Design the outer shell of a shielded block of 16 SFP ports, two high and eight wide; 3,000 a year. Zero is the middle of the mouth, on the circuit board; mm.
- Columns pitch 14.25; shell at most 115 wide and 25.8 high (panel window).
- Dividers: lugs 3 × 0.25 reach z 25.4 at x 0/±14.25/±28.5/±42.75, y 6/33/46.
- Separators: lugs 3 × 0.25 through the side walls at z 9.33/16.08; left y 5/16/26, right y 10/21/31.
- Floor: lugs 3 × 0.25 on the board, both sides, y 18/33.
- Board, 3.2 thick: plated 1.0 holes at x ±57, y 10/28/52; no soldering.
- Contents reach y 61.1; the rear is closed against radio noise.
- A foam gasket above the roof needs a backing at y 3.8.
- Cooling air passes from mouth to rear.

Shielding, spring and fine slots together point to thin nickel silver. I fold the hood from 0.25 mm strip in a progressive die, which cuts all the slots in register and bends the walls.

The shell is a roof with two side walls, 114.25 mm wide and 25.4 mm high. A flap folds down from the roof at the rear to y 61.8, with 0.45 mm left behind the contents. Hanging free, it would leave a slit 0.5 mm high and 113 mm long over the board and one 25 mm long at each side wall, and a slit leaks by its length. So the flap has 15 press-fit pins at its foot, 7.125 mm apart, and down each side a 3 mm lip, folded forward over the side wall. After the die, four spot welds 7 mm apart join each lip to its wall. No slit at the rear is then longer than 7 mm, save one at each lower corner: it runs 7 mm from the last pin to the side wall and 2 mm on to the lowest weld, 9 mm in all. Over the lips the shell is 114.75 mm wide, within the 115 allowed.

I ask the board's designer for 15 more plated 1.0 mm holes, joined to earth, at y 61.675, every 7.125 mm from x -49.875 to 49.875. The tool that presses the hood into the board needs a rib behind the flap, which is thin enough to buckle.

Each lug gets a slot 0.2 mm longer than itself; those for the dividers and separators are also 0.2 mm wider. The thin walls can spring over the lugs of the stacked inner parts and lock on them; the welded lips begin 24 mm behind the last lug in the side walls.

Three press-fit pins per side hold the hood in the board. Their eyes are 1.2 mm wide and close in the 1.0 mm holes. The pins are 2.5 mm long and end inside the board.

Eight tabs, 10 mm wide, are bent up from the roof to back the gasket. Air leaves through 3 mm holes, 48 in the roof and 48 in the rear flap.

The model, in FreeCAD:

```python
"""Wide cage hood."""

import FreeCAD as App
import Part
from FreeCAD import Vector

T = 1  # sheet of the front panel; the hood's own is FOIL
FOAM_SQUEEZED = 1.6
FOIL = 0.25
MOUTH_Y = -1.2
SFP_W = 14
SFP_H = 8.95
SFP_BAND = 7
SFP_L = 61.8
SFP_PITCH, SFP_TOP = SFP_W + FOIL, 2 * (SFP_H + FOIL) + SFP_BAND
SFP_MID = SFP_TOP / 2
PIN_Y = (10, 28, 52)
PIN_W = 1.2
PIN_L = 2.5
LIP_L = 3
SLOT_PLAY = 0.2
LUG_W, ROOF_LUG_Y, FLOOR_LUG_Y, PLATE_LUG_Y = 3, (6, 33, 46), (18, 33), {-1: (5, 16, 26), 1: (10, 21, 31)}
BACKING_W, BACKING_H, BACKING_Y = 10, 1.2, T + FOAM_SQUEEZED + FOIL / 2 - MOUTH_Y


def about(middle, size):
    return middle - size / 2, middle + size / 2


def row(count, pitch):
    return [pitch * (i - (count - 1) / 2) for i in range(count)]


def block(xs, ys, zs):
    """A box between three pairs of limits."""
    size = [b - a for a, b in (xs, ys, zs)]
    return Part.makeBox(*size, Vector(xs[0], ys[0], zs[0]))


def rounded_block(width, length, height, radius):
    """A box on the floor, with its two long top edges rounded."""
    box = block(about(0, width), (0, length), (0, height))
    edges = [
        e for e in box.Edges
        if e.BoundBox.ZMin > height - 0.01 and e.BoundBox.YLength > length / 2
    ]
    return box.makeFillet(radius, edges)


def bent_sheet(outer, inner, depth):
    """Foil with one bend; each face is given by its start, corner and end."""
    edges = []
    for (start, corner, end), radius in ((outer, 2 * FOIL), (inner, FOIL)):
        a = corner + (start - corner).normalize() * radius
        b = corner + (end - corner).normalize() * radius
        centre = a + b - corner
        middle = centre + (corner - centre).normalize() * radius
        edges += [Part.makeLine(start, a), Part.Arc(a, middle, b).toShape(), Part.makeLine(b, end)]
    edges += [Part.makeLine(outer[0], inner[0]), Part.makeLine(outer[2], inner[2])]
    return Part.Face(Part.Wire(Part.sortEdges(edges)[0])).extrude(depth)


def both_sides(points):
    """A right half and its mirror image as one run of points."""
    return points + [(-x, y) for x, y in reversed(points)]


def cage_pin(x, y, angle=90):
    """A press-fit pin, whose eye closes in the board's hole."""
    front = -FOIL / 2
    points = [
        Vector(u, front, v)
        for u, v in both_sides([(0.25, -PIN_L / 2), (PIN_W / 2, -0.2), (PIN_W / 2, 0.2), (0.45, 0.9), (0.45, PIN_L / 2 + 2 * FOIL)])
    ]
    outline = Part.makePolygon(points + points[:1])
    a, b = Vector(0.25, front, -0.45), Vector(0.25, front, 0.45)
    c, d = Vector(-0.25, front, 0.45), Vector(-0.25, front, -0.45)
    eye = Part.Wire([
        Part.makeLine(a, b),
        Part.Arc(b, Vector(0, front, 0.7), c).toShape(),
        Part.makeLine(c, d),
        Part.Arc(d, Vector(0, front, -0.7), a).toShape(),
    ])
    depth = Vector(0, FOIL, 0)
    pin = Part.Face(outline).extrude(depth).cut(Part.Face(eye).extrude(depth))
    return pin.rotated(Vector(0, 0, 0), Vector(0, 0, 1), angle).translated(Vector(x, y, -PIN_L / 2))


def cage_back(length, top, width):
    """The flap that closes a cage."""
    x = -width / 2
    return bent_sheet(
        [Vector(x, length - 3, top), Vector(x, length, top), Vector(x, length, 0.5)],
        [Vector(x, length - 3, top - FOIL), Vector(x, length - FOIL, top - FOIL), Vector(x, length - FOIL, 0.5)],
        Vector(width, 0, 0),
    )


def gasket_tab(x, top):
    """It stands up from a cage's roof and squeezes the gasket against the panel."""
    near, far = about(BACKING_Y, FOIL)
    left = x - BACKING_W / 2
    return bent_sheet(
        [Vector(left, BACKING_Y - 1, top - FOIL), Vector(left, far, top - FOIL), Vector(left, far, top + BACKING_H)],
        [Vector(left, BACKING_Y - 1, top), Vector(left, near, top), Vector(left, near, top + BACKING_H)],
        Vector(BACKING_W, 0, 0),
    )


def back_lip(side, face, length, top):
    """It folds forward from the flap over a side wall's outer face, and is spot-welded there."""
    start, inner, outer = side * (face - 2 * FOIL), side * face, side * (face + FOIL)
    return bent_sheet(
        [Vector(start, length, 0.5), Vector(outer, length, 0.5), Vector(outer, length - LIP_L, 0.5)],
        [Vector(start, length - FOIL, 0.5), Vector(inner, length - FOIL, 0.5), Vector(inner, length - LIP_L, 0.5)],
        Vector(0, 0, top - 3 * FOIL - 0.5),
    )


columns = 8

wall, slot = columns * SFP_PITCH / 2, FOIL + SLOT_PLAY

# roof and side walls
inside = rounded_block(2 * wall - FOIL, SFP_L - 2 * FOIL, SFP_TOP - FOIL, FOIL)
hood = (
    rounded_block(2 * wall + FOIL, SFP_L - 2 * FOIL, SFP_TOP, 2 * FOIL)
    .cut(inside)
    .fuse(cage_back(SFP_L, SFP_TOP, 2 * wall - 3 * FOIL))
)

openings = []
additions = []

for x in row(columns, SFP_PITCH):
    openings.append(
        block(about(x, BACKING_W + 1.2), (BACKING_Y - 1, BACKING_Y + BACKING_H + 0.7), (SFP_TOP - FOIL, SFP_TOP))
    )
    additions.append(gasket_tab(x, SFP_TOP))

for side in (-1, 1):
    additions.append(back_lip(side, wall + FOIL / 2, SFP_L, SFP_TOP))
    for y in PIN_Y:
        additions.append(cage_pin(side * wall, y))
    for y in FLOOR_LUG_Y:
        openings.append(block(about(side * wall, FOIL), about(y, LUG_W + SLOT_PLAY), (0, FOIL)))
    for y in PLATE_LUG_Y[side]:
        for z in about(SFP_MID, SFP_BAND - FOIL):
            openings.append(block(about(side * wall, FOIL), about(y, LUG_W + SLOT_PLAY), about(z, slot)))

# pins that earth the foot of the flap
for x in row(2 * columns - 1, SFP_PITCH / 2):
    additions.append(cage_pin(x, SFP_L - FOIL / 2, 0))

for x in row(columns - 1, SFP_PITCH):
    for y in ROOF_LUG_Y:
        openings.append(block(about(x, slot), about(y, LUG_W + SLOT_PLAY), about(SFP_TOP, 1)))

# air holes
for x in row(2 * columns, SFP_PITCH / 2):
    for y in row(3, 8):
        openings.append(Part.makeCylinder(1.5, FOIL, Vector(x, 36 + y, SFP_TOP), Vector(0, 0, -1)))
    for z in row(3, 7):
        openings.append(Part.makeCylinder(1.5, FOIL, Vector(x, SFP_L, SFP_MID + z), Vector(0, -1, 0)))

hood = hood.cut(openings).multiFuse(additions).removeSplitter()

result = hood
Part.show(result)
```
